The back of a prosthetic hand needs its visible outer cover, over a rigid frame that lies 1.3 mm under the hand's intended surface and comes up flush in a rim along the knuckles, about 1.2 mm wide on top of the back. Under the cover's middle the frame has a window, 56 mm wide and 55 mm long, and it is open round the button too. Measured from the top of the wrist ring, the knuckle edge runs in a wave up to about 100 mm, the palm is 83 mm wide, and a silicone skin 1.2 mm thick meets the cover along its sides and wrist end. A soft oval button, 13.5 × 18.7 mm at the surface with its long side along the hand, is centred at 70 mm and 3.5 mm toward the little finger, and must be held from inside, where it has a flange 1.5 mm wide all round; the cover takes everyday knocks, at 500 hands a year.

The hand's load runs through an aluminium chassis inside, and the frame backs the cover round its window, so this can be a thin skin: 1.2 mm of PC-ABS, which is tough against knocks and takes the double curve in one moulding. Over the frame's window it takes knocks alone. Reckoned as a flat plate 55 mm square, held at its edges, with a modulus of 2,300 MPa, it gives about 2 mm under a press of 50 N on a 10 mm patch, at about 40 MPa against a yield of about 50 MPa. Its crown stiffens it, but the button's opening weakens it, so a knock beside the button is still to be tested. It leaves 0.1 mm over the frame for adhesive, and its edge is flush with the silicone beside it.

The front edge follows the knuckles behind the frame's rim, so the rim protects it. The two faces lean apart for draft, and the gap between them grows from 0.2 mm at the lower ends to 0.6 mm on top of the back. The sides come further down on the little finger's side than on the thumb's, and the mould parts along this lower edge.

The button's opening is slightly smaller than the button and narrows outward by 1° a side. The button therefore goes in from below. The taper is only 0.03 mm a side through the wall, which a soft button would slip past; it is the button's flange under the cover that keeps it from being pulled out. A low rim, 0.4 mm high and widening from 1.8 mm toward the wrist to 3.9 mm toward the fingers, surrounds it and lets a finger find it by touch. Shallow mounds of the same height lie behind the four knuckles. The little finger's is 9 mm long and ends about 0.2 mm behind the front edge; at the others' 16 mm it would run out over that edge and stand about 0.25 mm above the frame's rim. All four are also drawn in for the fall of the back along them, without which the index finger's would stand about 0.15 mm above the rim.

The part in build123d (millimetres):

```python
"""Back cover."""

import math
from bisect import bisect
from collections import namedtuple
from functools import cache
from build123d import *

DRAFT = 1.0
Finger = namedtuple("Finger", "knuckle splay first end bent")
FINGERS = {
    "index": Finger((-29.8, 90, 7.8), 4, 34, 48, 4),
    "middle": Finger((-10, 93, 9.5), 1.5, 39, 48, 5),
    "ring": Finger((10.5, 89, 7.8), -0.5, 34, 48, 6),
    "little": Finger((29.8, 87, 5.5), -3.5, 28, 34, 7),
}
PALM_ROWS = [(-2, -24.7, 24.7, -24.7, 24.7, 2, 2), (2, -25, 24.8, -24.7, 24.6, 2, 2), (8, -31, 29.5, -24.6, 24.2, 2.3, 2.3), (14, -36.3, 35, -24.5, 24, 2.6, 2.7),
             (23, -39, 38.3, -24.3, 24, 2.9, 3.2), (40, -40.5, 40.5, -23.5, 24, 3.2, 3.3), (62, -41.5, 41.5, -17, 23.7, 3.7, 4), (80, -41.4, 41.5, -14.3, 22.6, 4.4, 4.5),
             (92, -41, 41, -14, 21.4, 5, 4.5), (104, -40, 40, -14, 20, 5, 4.5)]
PALM_MID = 1.0
SKIN = 1.2
KNUCKLE_EDGE = [(-46, 82), (-41, 90.5), (-37, 95.5), (-30.5, 97.8), (-21.5, 95.5), (-9.5, 99.7), (2.5, 95.8), (12, 95.5), (23, 90.5), (32, 90.5), (38, 88.8), (42, 84.8), (46, 79.5)]
RIM, COVER_START, COVER_SIDES = 1.8, 11.7, ((-46, 16.0, 69.0), (46, 8.0, 61.5))  # each side: x, height of the cover's edge, y where it wraps down
BUTTON_AT = (3.5, 70.0)
BUTTON = (6.8, 9.4)
BUTTON_RIM = (2.3, 0.4)
KNUCKLE_MOUND, MOUND_BACK = (5.0, 8.0, 0.4), 3.5  # on the cover behind each finger: half width, half length, height; its middle behind the knuckle
LITTLE_MOUND = 4.5  # half length behind the little finger, where the front edge lies closest


def turned(point, degrees, about=(0, 0)):
    c, s = math.cos(math.radians(degrees)), math.sin(math.radians(degrees))
    return (about[0] + c * point[0] - s * point[1], about[1] + s * point[0] + c * point[1])


def bearing_of(a, b):
    return math.degrees(math.atan2(b[1] - a[1], b[0] - a[0]))


def belt(*circles):
    """The face inside a belt laid anticlockwise round circles (x, y, r); a negative r is a hollow, 0 a corner."""
    ways = [bearing_of(a, b) - math.degrees(math.acos((a[2] - b[2]) / math.dist(a[:2], b[:2]))) for a, b in zip(circles, circles[1:] + circles[:1])]
    on = lambda c, way: turned((c[2], 0), way, c)
    edges = []
    for k, c in enumerate(circles):
        sweep = (ways[k] - ways[k - 1]) % 360 - 360 * (c[2] < 0)
        if c[2]:
            edges.append(Edge.make_three_point_arc(on(c, ways[k - 1]), on(c, ways[k - 1] + sweep / 2), on(c, ways[k])))
        edges.append(Edge.make_line(on(c, ways[k]), on(circles[(k + 1) % len(circles)], ways[k])))
    return Face(Wire(edges))


def between(rows, at):
    """The row at that place, on curves through the rows that never overshoot them."""
    rates = [[(v - u) / (b[0] - a[0]) for u, v in zip(a, b)] for a, b in zip(rows, rows[1:])]
    slopes = [rates[0], *([2 * p * q / (p + q) if p * q > 0 else 0 for p, q in zip(a, b)] for a, b in zip(rates, rates[1:])), rates[-1]]
    k = min(max(bisect([r[0] for r in rows], at) - 1, 0), len(rows) - 2)
    h = rows[k + 1][0] - rows[k][0]
    t = (at - rows[k][0]) / h
    return [(1 + 2 * t) * (1 - t) ** 2 * a + t * (1 - t) ** 2 * h * p + t * t * (3 - 2 * t) * b + t * t * (t - 1) * h * q for a, b, p, q in zip(rows[k], rows[k + 1], slopes[k], slopes[k + 1])]


def steps(a, b, count):
    return [a + (b - a) * k / count for k in range(count + 1)]


def oval_point(half, high, full, degrees):
    """A point of an oval whose fullness is 2 for an ellipse and more toward a square."""
    c, s = math.cos(math.radians(degrees)), math.sin(math.radians(degrees))
    r = (abs(c) ** full + abs(s) ** full) ** (-1 / full)
    return half * r * c, high * r * s


def module_point(finger, x, y):
    return turned((x, y), finger.splay, finger.knuckle)


def palm_row(y, depth):
    """The palm's section at y, that far under the outside."""
    row, before, after = (between(PALM_ROWS, y + d) for d in (0, -1, 1))
    return [row[k] + depth * math.hypot(1, (after[k] - before[k]) / 2) * (1 if k % 2 else -1) for k in range(1, 5)] + row[5:]


def palm_point(y, degrees, depth=0.0):
    """0 degrees is the little finger's edge, 90 the back, -90 the palm."""
    x0, x1, z0, z1, back, palm = palm_row(y, depth)
    upper = math.sin(math.radians(degrees)) >= 0
    x, z = oval_point((x1 - x0) / 2, z1 - PALM_MID if upper else PALM_MID - z0, back if upper else palm, degrees)
    lean = 1 - math.tan(math.radians(2 * DRAFT)) * abs(z) / ((x1 - x0) / 2)
    return Vector((x0 + x1) / 2 + x * lean, y, PALM_MID + z)


@cache
def palm_body(depth, side=0, past=0.0):
    """The palm that far under its outside. side 1 or -1: only its back or palm half, reaching past the parting by so much."""
    sections = []
    for y in steps(-1 - depth / 3, 102 + depth / 3, 34):
        if side:
            points = [palm_point(y, side * a, depth) for a in (0, 6, 14, *range(24, 157, 11), 166, 174, 180)]
            if past:
                points = [points[0] + (0.05, 0, -side * past), *points[1:-1], points[-1] + (-0.05, 0, -side * past)]
            sections.append(Wire([Edge.make_spline(points, parameters=[-past * 2, 6, 14, *range(24, 157, 11), 166, 174, 180 + past * 2]), Edge.make_line(points[-1], points[0])]))
        else:
            sections.append(Wire([Edge.make_spline([palm_point(y, a, depth) for a in range(85, 445, 10)], periodic=True, parameters=list(range(37)))]))
    return Solid.make_loft(sections)


def plan(edge, z, back=0.0, start=0.1, draft=DRAFT):
    """The palm's outline from above at height z: from the wrist to that front edge, drawn back by so much."""
    lean = abs(z - PALM_MID) * math.tan(math.radians(draft))
    points = [(x, y - back - lean, z) for x, y in edge]
    rear = [points[-1], (edge[-1][0], start + lean, z), (edge[0][0], start + lean, z), points[0]]
    return Wire([Edge.make_spline(points, parameters=[x for x, _ in edge]), *(Edge.make_line(a, b) for a, b in zip(rear, rear[1:]))])


def behind(edge, side, back=0.0, start=0.1, draft=DRAFT):
    """All that lies behind a front edge, with draft for the half on that side."""
    near = plan(edge, PALM_MID, back, start).moved(Pos(0, 0, -3 * side))
    return Solid.make_loft([near, plan(edge, PALM_MID + 30 * side, back, start, draft)], ruled=True)


@cache
def cover_zone(grown=0.0):
    """What lies above the back cover's lower edge."""
    sides = []
    for x, z, wrap in COVER_SIDES:
        low, r = PALM_MID + 0.1, 6
        face = belt((COVER_START - 1.5 - grown, 40, 0), (COVER_START + r, z + r, r + grown), (wrap - 8, z - 4, -4 + grown), (wrap + 3, low + 4, 4 + grown), (120, low - grown, 0), (120, 40, 0))
        sides.append((Plane.YZ.offset(x) * face).outer_wire())
    return Solid.make_loft(sides, ruled=True)


def button_outline(grown, z0, z1, lean=DRAFT):
    slope = math.tan(math.radians(lean))
    return Solid.make_loft([Wire([Edge.make_ellipse(BUTTON[1] + g, BUTTON[0] + g, Plane((*BUTTON_AT, z), x_dir=(0, 1, 0), z_dir=(0, 0, 1)))]) for z, g in ((z0, grown), (z1, grown + (z1 - z0) * slope))], ruled=True)


def on_palm(x, y, side, depth=0.0):
    """The point of the back (side 1) or the palm (-1) that lies over x and y."""
    rows = [(p.X, p.Z) for p in (palm_point(y, side * a, depth) for a in range(180, -1, -3))]
    return Vector(x, y, between(rows, x)[1])


def palm_normal(x, y, side):
    return (on_palm(x + 1, y, side) - on_palm(x - 1, y, side)).cross(on_palm(x, y + 1, side) - on_palm(x, y - 1, side)).normalized() * side


def knuckle_mound(finger):
    (x, y), (wide, long, high) = module_point(finger, 0, -MOUND_BACK), KNUCKLE_MOUND
    if finger == FINGERS["little"]:
        long = LITTLE_MOUND
    at = Plane(on_palm(x, y, 1), x_dir=Vector(0, 1, 0).cross(palm_normal(x, y, 1)), z_dir=palm_normal(x, y, 1))
    falls = [-min(at.to_local_coords(on_palm(x + side * dx, y + side * dy, 1)).Z for side in (-1, 1)) for dx, dy in ((wide, 0), (0, long))]  # of the back, across the mound and along it
    across_share, along_share = [math.sqrt(high / (high + fall)) for fall in falls]
    rings = [(high * (1 - share * share), share) for share in (1.8, 1.3, 0.8, 0.4, 0.1)]
    return Solid.make_loft([Wire([Edge.make_ellipse(wide * across_share * share, long * along_share * share, at.offset(z))]) for z, share in rings])


@cache
def cover_outside():
    (wide, high), top = BUTTON_RIM, on_palm(*BUTTON_AT, 1).Z
    with BuildPart() as cover:
        add(palm_body(0, 1))
        add(button_outline(wide + 1.5, top - 1, top + 1, -56) & palm_body(-high, 1))
        add([knuckle_mound(finger) for finger in FINGERS.values()])
        add(behind(KNUCKLE_EDGE, 1, RIM + 0.15, draft=0.6), mode=Mode.INTERSECT)
        add(button_outline(0, 18, 26, -DRAFT), mode=Mode.SUBTRACT)
    return cover.part


with BuildPart() as cover:
    add(cover_outside())
    add(cover_zone(), mode=Mode.INTERSECT)
    add(palm_body(SKIN, 1, 1), mode=Mode.SUBTRACT)

result = cover.part
```
